A sealed steering drive for 200 m of sea water (2.0 MPa) needs a body that holds its reducer, motor and circuit board on one axis. 30 a year; weight matters.

Depths run back from the reducer's seat:

- Reducer: body 74 mm across and 25.5 deep, flange 95, twelve M3 screws on an 84 mm circle.
- Motor stator: 70 mm across, front edge at 33, bonded in; its windings, 66 mm across, stand out 5 mm at each end.
- Board: 86 mm across, at 54, three M3 screws on a 78 mm circle.
- Rear cap: at 77; spigot 88 mm across and 8 long with its own O-ring; six M4 screws on a 104 mm circle.
- Front cover: bore 98 mm, stops at 10; six M4 screws on a 108 mm circle; a 2 mm O-ring seals it.
- Connector: M12 x 1, from the side, at 62; needs a 24 mm flat seat.
- Room: 130 mm across.

Reducer and motor must share an axis, since the motor's air gap is small. Both seats are therefore turned in one piece of 6061 bar, which is hard anodised against the sea.

The bore steps from 74 mm for the reducer to a lip of 67.6, against which the stator sits in a 70.05 mm seat. Behind it an 88 mm bay holds the board and takes the cap's spigot. The front spigot carries the cover's O-ring in a groove that leaves 1.5 mm for the 2 mm cord, a squeeze of a quarter.

The outside is 118 mm, enough for the screw circles. Between them, from 20 to 48 mm, it is turned down to 88, which saves π × (59² − 44²) × 28 = 136 cm³, or 0.37 kg. The thinnest plain wall there is 7 mm, with a hoop stress of 2.0 × 44/7 = 13 MPa. The connector gets a flat seat 2 mm deep.

The model, in FreeCAD:

```python
"""Drive housing. z = 0 at the reducer's seat and rises toward the front cover, so depths behind the seat are negative."""

import math
import FreeCAD as App
import Part
from FreeCAD import Vector

DRIVE_D = 118
DRIVE_JOINT = -10
DRIVE_BACK = -77
DRIVE_CAP_BOLT_R = 52
STATOR_SEAT, STATOR_LIP_D, BOARD_SEAT, BOARD_BAY_D = -33, 67.6, -54, 88
DRIVE_PORT, DRIVE_PORT_R, DRIVE_WAIST = -62, 57, (-48, -20)
SEAL_PLAY = 0.1
DRIVE_CORD, GROOVE_DEPTH, GROOVE_WIDTH = 2, 0.75, 1.35  # the groove's depth and width in cords
DRIVE_BOARD_BOLT_R = 39


class REDUCER_20:  # strain wave unit 20
    d = 74
    depth = 25.5
    bolt_r = 42
    screw = 3


class TAIL_UNIT:
    reducer = REDUCER_20
    drop = 0
    d = DRIVE_D
    spigot_d = 98
    waist_r = 44
    bolt_r = 54
    thread = 9


STATOR_D = 70
PORT_THREAD = 12
PORT_PITCH = 1
PITCH = {3: 0.5, 4: 0.7, 5: 0.8, 6: 1, 8: 1.25, 10: 1.5, 12: 1.75, 14: 2, 16: 2}
DOWN = Vector(0, 0, -1)
FLIP = App.Placement(Vector(0, 0, 0), App.Rotation(Vector(1, 0, 0), 180))
TO_PORT = App.Placement(Vector(0, 0, 0), App.Rotation(Vector(1, 0, 0), 90))


def pos(x, y, z):
    return App.Placement(Vector(x, y, z), App.Rotation())


def circle_of(r, count, z=0):
    return [App.Placement(Vector(0, 0, 0), App.Rotation(Vector(0, 0, 1), k * 360 / count)) * pos(r, 0, z) for k in range(count)]


def flat_bottomed(shape, places, d, depth):
    drill = Part.makeCylinder(d / 2, depth, Vector(0, 0, 0), DOWN)
    return shape.cut([drill.transformed(p.toMatrix()) for p in places])


def tapped(shape, places, size, depth, pitch=None):
    pitch = pitch or PITCH[size]
    shape = flat_bottomed(shape, places, size, depth)
    return flat_bottomed(shape, places, size - pitch, depth + 2 * pitch)


def turn(points):
    """Revolves a half section (radius, z) about z."""
    corners = [Vector(r, 0, z) for r, z in points]
    section = Part.Face(Part.makePolygon(corners + corners[:1]))
    return section.revolve(Vector(0, 0, 0), Vector(0, 0, 1), 360)


def spigot(d, root, end, cord, groove):
    """Half section of a sealed spigot, from its shoulder to its end."""
    r, way, floor, half = d / 2 - SEAL_PLAY / 2, math.copysign(1, end - root), d / 2 - GROOVE_DEPTH * cord, GROOVE_WIDTH * cord / 2
    return [(r, root), (r, groove - way * half), (floor, groove - way * half), (floor, groove + way * half), (r, groove + way * half), (r, end - way * 0.8), (r - 0.8, end)]


DRIVE_R = DRIVE_D / 2
COVER_GROOVE = DRIVE_JOINT / 2
DRIVE_CAP_BOLTS, BOARD_BOLTS = circle_of(DRIVE_CAP_BOLT_R, 6), circle_of(DRIVE_BOARD_BOLT_R, 3)
DRIVE_SOCKET = pos(0, -DRIVE_PORT_R, DRIVE_PORT) * TO_PORT


def motor_end(unit):
    """The frame of the motor, the board and the cap."""
    return pos(0, 0, -unit.drop)


def cover_bolts(unit, z):
    return circle_of(unit.bolt_r, 6, z)


def reducer_bolts(reducer, z):
    return circle_of(reducer.bolt_r, 12, z)


def housing_outside(unit):
    back, low, high, r = DRIVE_BACK - unit.drop, DRIVE_WAIST[0] - unit.drop, DRIVE_WAIST[1], unit.d / 2
    body = [(DRIVE_R - 0.5, back), (DRIVE_R, back + 0.5), (DRIVE_R, low), (unit.waist_r, low), (unit.waist_r, high), (r, high), (r, DRIVE_JOINT)]
    return body + spigot(unit.spigot_d, DRIVE_JOINT, 0, DRIVE_CORD, COVER_GROOVE)


def reducer_seat(reducer):
    r, floor = reducer.d / 2, -reducer.depth - 1
    return [(r + 0.5, 0), (r, -0.5), (r, floor), (STATOR_LIP_D / 2, floor)]


def motor_seat(unit):
    stator, bay = STATOR_D / 2 + 0.025, BOARD_BAY_D / 2
    return [(r, z - unit.drop) for r, z in ((STATOR_LIP_D / 2, STATOR_SEAT), (stator, STATOR_SEAT), (stator, BOARD_SEAT + 0.5), (stator + 0.5, BOARD_SEAT),
                                            (bay, BOARD_SEAT), (bay, DRIVE_BACK + 2), (bay + 0.7, DRIVE_BACK))]


def housing_holes(shape, unit):
    back, socket = motor_end(unit), motor_end(unit) * DRIVE_SOCKET
    shape = tapped(shape, reducer_bolts(unit.reducer, 0), unit.reducer.screw, unit.thread)
    shape = tapped(shape, cover_bolts(unit, DRIVE_JOINT) + [back * pos(0, 0, DRIVE_BACK) * FLIP * p for p in DRIVE_CAP_BOLTS], 4, 10.5)
    shape = tapped(shape, [back * pos(0, 0, BOARD_SEAT) * FLIP * p for p in BOARD_BOLTS], 3, 7.5)
    shape = flat_bottomed(shape, [socket * pos(0, 0, DRIVE_R - DRIVE_PORT_R)], 24, DRIVE_R - DRIVE_PORT_R)
    return tapped(shape, [socket], PORT_THREAD, DRIVE_PORT_R - BOARD_BAY_D / 2 + 2, PORT_PITCH)


unit = TAIL_UNIT

housing = turn(housing_outside(unit) + reducer_seat(unit.reducer) + motor_seat(unit))
result = housing_holes(housing, unit)
Part.show(result)
```
